Along each side of a waste screen's deck, a wall above the shaft line keeps tossed waste in and carries the hood. Design one half of that wall, measured from the middle of the deck at shaft height. A like half joins it at the middle, and an end flange stands at 2,020 mm. Shafts of 88.9 mm turn at 0 mm and every 349.25 mm up to 1,746.25 mm. The lower wall, 9.53 mm thick, meets it at shaft height, and a flange lies on top with its underside 340.5 mm up. Two M12 plugs sit 295 mm up, at 55 and 1,865 mm, and an 8 mm sensor lead passes at 1,880 mm, 175 mm up. The wall must come off with the shafts in place. Waste strikes it at up to 1.4 m/s in a damp, dusty hall. 160 are needed a year.

The wall has to lift away over shafts that stay where they are, so its lower edge runs through their centres. Each shaft gets a half-round notch of 94 mm, which leaves 2.5 mm all round. The shaft at the middle of the deck is shared with the other half, so that corner has a quarter-round.

I use S235 plate, 9.53 mm thick like the lower wall, so that the inner faces run flush. It is laser cut, welded into the wall and painted afterwards. Two like halves keep each plate near 2 m long and about 50 kg, and one program cuts both.

The plate is 2,019 mm long. The missing millimetre lets the wall drop in before the end flange. It is 340.5 mm high, so the top flange lies on its edge. The plugs get 14 mm holes and the sensor lead a 10 mm hole.

The model, in OpenSCAD:

```openscad
// Upper wall. x runs along the deck from its middle; y is the height above the floor, with the shafts' centres at 1380.

$fn = 96;

PLATE = 9.53;
M8_HOLE = 10;
M12_HOLE = 14;
HALF_L = 2020;
CHAIN_PITCH = 31.75;
ROTORS = 11;
PITCH = 11 * CHAIN_PITCH;
AXIS_Z = 1380;
ROTOR_Y = [for (k = [0 : ROTORS - 1]) (k - floor(ROTORS / 2)) * PITCH];
SHAFT_HOLE_D = 94;
TOP_Z = 1730;
UPPER_L = HALF_L - 1;  // drops in between the end flanges
// holes that bolts blank off, and one for a sensor's lead
PORT_Y = [55, 1865];
PORT_Z = 1675;
LEAD_HOLE = [1880, 1555];

module holes(diameter, centres) {
    for (c = centres)
        translate(c)
            circle(d = diameter);
}

linear_extrude(height = PLATE, center = true)
    difference() {
        translate([0, AXIS_Z])
            square([UPPER_L, TOP_Z - PLATE - AXIS_Z]);
        holes(SHAFT_HOLE_D, [for (y = ROTOR_Y) if (y >= 0) [y, AXIS_Z]]);
        holes(M12_HOLE, [for (y = PORT_Y) [y, PORT_Z]]);
        holes(M8_HOLE, [LEAD_HOLE]);
    }
```
